In each of a robot arm's three joint drives, a worm wheel in the middle of a sealed case turns two 6 mm thick aluminium struts, one on each side, and 75 shafts a year must join them. From the case's middle, the wheel's hub lies within 9 mm each way and has two opposite keyways, 6 mm wide and 2.8 mm deep; ball bearings with a 20 mm bore follow from 9 to 18 mm, loose rings for the seals from 18 to 23 mm, and the struts from 23 to 29 mm. A bolted cap must clamp each strut against its ring without play, any strut must fit any shaft by hand, and the joint peaks at 60 N m, shared by both ends, in either direction.

A key in a 6 mm strut would be short and would work loose as the torque reverses, so each end is a square. The largest that a 20 mm bar holds with full corners is 14.1 mm; I take 13.92 for a broached 14 mm hole. That play lets any strut go on, but the cap alone doesn't hold it still: a stainless M6 screw pulls with about 6 kN, which by friction on the ring holds 6,000 × 0.15 × 11.3 = 10,000 N mm, or 10 N m. At 30 N m a dry strut would turn 0.3° each way in the play, so I have each square degreased and coated with a medium-strength retaining compound that fills 0.1 mm before its strut goes on. While the compound is wet, the cap is tightened and the struts are dowelled to the rest of the arm, as 0.3° is 1 mm at 200 mm from the shaft; then the joint rests for a day while it cures; a puller still draws the strut off. With 4.7 mm of flat in the strut, 30 N m presses with 3 × 30,000 / (13.92² × 4.7) = 99 MPa. Under that, a film of 0.04 mm with a modulus of about 1,000 MPa gives 0.04 × 99 / 1,000 = 0.004 mm at the square's corners, or 0.03°, and no play is left.

Each square starts at 22.8 mm, just inside the ring's face, and ends at 28.5 mm, just inside the strut's. So the cap, on an M6 screw in the shaft's end, presses strut on ring and never touches the shaft. Chamfers of 0.8 mm lead the strut on.

Two opposite key seats drive the wheel. They are 24 mm long with round ends, and take square-ended keys of 18 mm. The shaft is turned from 42CrMo4 in one chucking, turned round for the second end's thread, milled and blackened.

CAD program (CadQuery, mm):

```python
"""Joint shaft."""

import cadquery as cq

PITCH = {2: 0.4, 2.5: 0.45, 3: 0.5, 4: 0.7, 5: 0.8, 6: 1, 8: 1.25}
CORE = {2: 1.6, 2.5: 2.05, 3: 2.5, 4: 3.3, 5: 4.2, 6: 5, 8: 6.8}
CASE_W = 44
JOINT_BEARING = (20, 37, 9, 26)
JOINT_SEAT = (6, 24, 3.5, 2.8)
STRUT_T = 6
STRUT_GAP = 1
STRUT_IN = CASE_W / 2 + STRUT_GAP
SQUARE = 14
SQUARE_LEAD = 0.8
SQUARE_PLAY = 0.08  # comes off the shaft's flats, so that any broached strut goes on; retaining compound fills it
SHAFT_SHOULDER, SHAFT_END = STRUT_IN - 0.2, STRUT_IN + STRUT_T - 0.5


def tapped(body, face, d, depth):
    """A blind thread, with room for the tap's lead under it."""
    return body.faces(face).workplane().cboreHole(CORE[d], d, depth, depth + 2 * PITCH[d])


def key_seat(key, shaft_d, z, side=1):
    """A closed keyway on the +x or -x side of a shaft."""
    return (
        cq.Workplane("YZ", origin=(side * (shaft_d / 2 - key[2]), 0, z))
        .slot2D(key[1], key[0], 90)
        .extrude(side * shaft_d / 2)
    )


SHAFT_THREAD = 13

squares = (
    cq.Workplane("XY")
    .rect(SQUARE - SQUARE_PLAY, SQUARE - SQUARE_PLAY)
    .extrude(SHAFT_END, both=True)
    .faces("<Z or >Z")
    .edges()
    .chamfer(SQUARE_LEAD)
)
shaft = (
    cq.Workplane("XY")
    .circle(JOINT_BEARING[0] / 2)
    .extrude(SHAFT_SHOULDER, both=True)
    .union(squares)
)
for end, face in ((-1, "<Z"), (1, ">Z")):
    shaft = tapped(shaft, face, 6, SHAFT_THREAD)
    shaft = shaft.cut(key_seat(JOINT_SEAT, JOINT_BEARING[0], 0, end))

result = shaft
```
